- Flat working top of a clinic cabinet. Datum: cabinet centre, z = 0 at the surrounding rim (mm).
- The rim leaves an opening of 750 × 550 with R 45 corners; a rubber seal needs 2.5 all round.
- Supports at z = -4.7: cross tubes at x = ±140, drilled at y = ±200, and ledges 12 wide along both ends and round the corners to x = ±310.
- Passing through:
  - robot foot, 126 across: (-287, 0); it goes on down to z = -61, and a collar sealed to deck and arm then closes the hole
  - hose boot for a 44 hole: (-277, -95)
  - two 22 mm panel buttons: (-100, 170), (-65, 235)
  - lead grommet for an 8 hole: (-305, 250); its anchor below has M4 at (-313, 190) and (-297, 190)
- Screen stand at (241, 20): four M4 on a 100 circle, the first at 26°; a 44 grommet in its middle; an earth stud 45 out at -19°.
- A hand leans on it with 200 N.
- No screw heads on top; wiped daily. 60 a year.

A top that is wiped daily should have no edges or screws to catch dirt. So this is a flat laser-cut sheet without bends, powder-coated, and held from below by studs pressed in at (±140, ±200).

It measures 745 by 545 mm with 42.5 mm corners, which leaves the seal its 2.5 mm. DC01 steel of 2.66 mm lies on supports 4.7 mm below the rim, so the surface ends 2 mm below it and a small spill stays on the deck.

Thickness follows from leaning. Between the cross tubes, 280 mm apart, a strip 300 mm wide under 200 N sags about 200 × 280³ / (48 × 205,000 × 470) = 1 mm. The long edges lie free between the tubes: only some 110 mm of sheet carries a hand there, and alone it sags about 2.6 mm. From each tube to the end's ledge another 170 mm lie free, and the bare sheet sags about 2.6 × (170 / 280)² = 1 mm. The side rim is a 1.5 mm sheet that overlaps the seal by only 0.5 mm in height, so with bare sheet the seal slips out below it. Steel angles 15 × 15 × 3 are therefore bonded under each long edge: one 250 mm long between the tubes, and one 140 mm long from each tube toward the end. They are coated apart and bonded on with two-part epoxy after the oven, on a roughened strip, so no weld marks the top. Between the tubes, the longest span, the angle's 1,500 mm⁴ alone bring the sag down to 200 × 280³ / (48 × 205,000 × 1,500) = 0.3 mm, which is less than the seal's overlap.

The robot's opening is 130 mm, 2 mm clear of the foot all round when the arm is lowered in. Between it and the hose's 44 mm hole 8.5 mm of steel remains. Buttons get 22.3 mm holes. The earth stud's hole lies under the screen's stand. On the underside a 12 mm circle round it is masked before coating, as are the threads of all studs, so that the earth lead's tag meets bare steel.

The model, in CadQuery:

```python
"""Deck. z = 0 is its top."""

import cadquery as cq

ARM_X = -287
HALF_L = 400
HALF_W = 300
CORNER_R = 70
DECK_T = 2.66
RIM = 25
BASE_HOLE = 130
HOSE_HOLE = 44
HOSE_HOLE_AT = (-277, -95)
LEAD_GROMMET = 8
LEAD_GROMMET_AT = (-305, 250)
CORD_CLAMP_AT = (-305, 190)
CORD_STUD = 8
DECK_SEAL = (2.5, 0.4, 1.5, 1)  # the dark bead round the deck: its gap, how far the rim squeezes it, and how far and how high its lip lies on the deck
SCREEN_AT = (218, -48, 1023)
SCREEN_TURN = -19
STAND_BACK = 72
STAND_PCD = 100
PANEL_HOLE = 22.3
DECK_STOP_AT = (-100, 170)
RESET_AT = (-65, 235)
BEARER_X = 140
BEARER_HOLE = 200
DECK_EARTH = (45, 0)
EDGE_ANGLE = (15, 3, 1)  # steel angles bonded under the long edges: leg, thickness, and how far in from the edge
EDGE_ANGLES = ((-225, 140), (0, 250), (225, 140))  # the middle and length of each; they end 2 clear of the cross tubes

SCREEN_FOOT = (
    cq.Location((SCREEN_AT[0], SCREEN_AT[1], 0))
    * cq.Location((0, 0, 0), (0, 0, 1), SCREEN_TURN)
    * cq.Location((0, STAND_BACK, 0))
)

inset = RIM + DECK_SEAL[0]
deck = (
    cq.Workplane("XY")
    .rect(2 * (HALF_L - inset), 2 * (HALF_W - inset))
    .extrude(-DECK_T)
    .edges("|Z")
    .fillet(CORNER_R - inset)
    .pushPoints([(ARM_X, 0)])
    .hole(BASE_HOLE)
    .pushPoints([HOSE_HOLE_AT])
    .hole(HOSE_HOLE)
    .pushPoints([LEAD_GROMMET_AT])
    .hole(LEAD_GROMMET)
    .pushPoints([DECK_STOP_AT, RESET_AT])
    .hole(PANEL_HOLE)
    .rarray(2 * BEARER_X, 2 * BEARER_HOLE, 2, 2)
    .hole(4)
    .pushPoints([(CORD_CLAMP_AT[0] + x, CORD_CLAMP_AT[1]) for x in (-CORD_STUD, CORD_STUD)])
    .hole(4)
    .copyWorkplane(cq.Workplane(cq.Plane(SCREEN_FOOT)))
    .pushPoints([(0, 0)])
    .hole(HOSE_HOLE)
    .polarArray(STAND_PCD / 2, 45, 360, 4)
    .hole(4.5)
    .pushPoints([DECK_EARTH])
    .hole(4)
)

leg, thick, edge = EDGE_ANGLE
for x, long in EDGE_ANGLES:
    for side in (-1, 1):
        for wide, high in ((leg, thick), (thick, leg)):  # one leg lies on the sheet, the other hangs down along the edge
            deck = deck.union(
                cq.Workplane("XY")
                .box(long, wide, high, centered=(True, True, False))
                .translate((x, side * (HALF_W - inset - edge - wide / 2), -DECK_T - high))
            )

result = deck
```
